A spot-welding gun wears a soft bag against spatter. This is the bag's flat front, the side that faces the weld. Positions are along the panel, from the point where the moving electrode's axis crosses it.

- The electrode's shank, Ø22.2, slides through at 0. When the gun opens fully, the Ø16 cap on its end draws back through the panel and stops 26 mm behind it, so it must come out again without catching the cloth.
- The gun's fixed arm, Ø57.2, passes through at 326 mm. Both lean 9° from square to the panel, in its long direction.
- The bag's two side panels are sewn to the edge. Together their front outline is 156 mm wide and runs from -33 to 393 mm.
- Behind it, hook-and-loop tape holds it to two frame plates, 133.4 mm apart over their outer faces.
- The finished bag is drawn on over the bent arm.
- Molten steel droplets strike it all day. It must not burn or conduct.
- 1,500 a year, plus replacements.

Droplets of steel rule out ordinary textiles, so the panel is coated glass cloth, 1 mm thick. It neither burns nor conducts, and it still folds when the bag is pulled over the arm.

The outline is 158 × 428 mm, 1 mm beyond the side panels all round, with R14 corners that a seam can follow. It also covers both frame plates.

Two openings are cut in it. The electrode's is 54 × 36 mm, which leaves about 7 mm above and below the sliding shank and 16 mm at its sides, so the cloth doesn't rub. The narrower cap has about 10 mm above and below and 19 mm at its sides as it comes back out, so long as the cloth lies flat. The tape ends 130 mm from the electrode's axis, though, and the cloth can sag there once the cap is behind it. A first cover must therefore be tried on the gun, opening and closing it fully in every attitude in which it welds. The arm's is 76 × 74 mm with R30 corners. It leaves 5 to 11 mm round the arm, enough to work the cloth over the bend without opening a large path for spatter.

Outline and openings are cut in one stroke by a steel-rule die, which is cheap enough for this volume and repeats the sewing edge exactly.

The model, in FreeCAD:

```python
"""Gun cover front."""

import FreeCAD as App
import Part
from FreeCAD import Vector


def oblong(x0, x1, y0, y1, radius):
    """A face with rounded corners."""
    r = radius
    up = Vector(0, 0, 1)
    return Part.Face(Part.Wire([
        Part.makeLine(Vector(x0 + r, y0, 0), Vector(x1 - r, y0, 0)),
        Part.makeCircle(r, Vector(x1 - r, y0 + r, 0), up, 270, 360),
        Part.makeLine(Vector(x1, y0 + r, 0), Vector(x1, y1 - r, 0)),
        Part.makeCircle(r, Vector(x1 - r, y1 - r, 0), up, 0, 90),
        Part.makeLine(Vector(x1 - r, y1, 0), Vector(x0 + r, y1, 0)),
        Part.makeCircle(r, Vector(x0 + r, y1 - r, 0), up, 90, 180),
        Part.makeLine(Vector(x0, y1 - r, 0), Vector(x0, y0 + r, 0)),
        Part.makeCircle(r, Vector(x0 + r, y0 + r, 0), up, 180, 270),
    ]))


CLOTH_T = 1
COVER_PANEL = (-79, 79, -34, 394, 14)
COVER_OPENINGS = [(-38, 38, 292, 366, 30), (-27, 27, -18, 18, 16)]  # for the arm and the moving electrode

panel = oblong(*COVER_PANEL).extrude(Vector(0, 0, CLOTH_T))
for opening in COVER_OPENINGS:
    panel = panel.cut(oblong(*opening).extrude(Vector(0, 0, CLOTH_T)))

result = panel
Part.show(result)
```
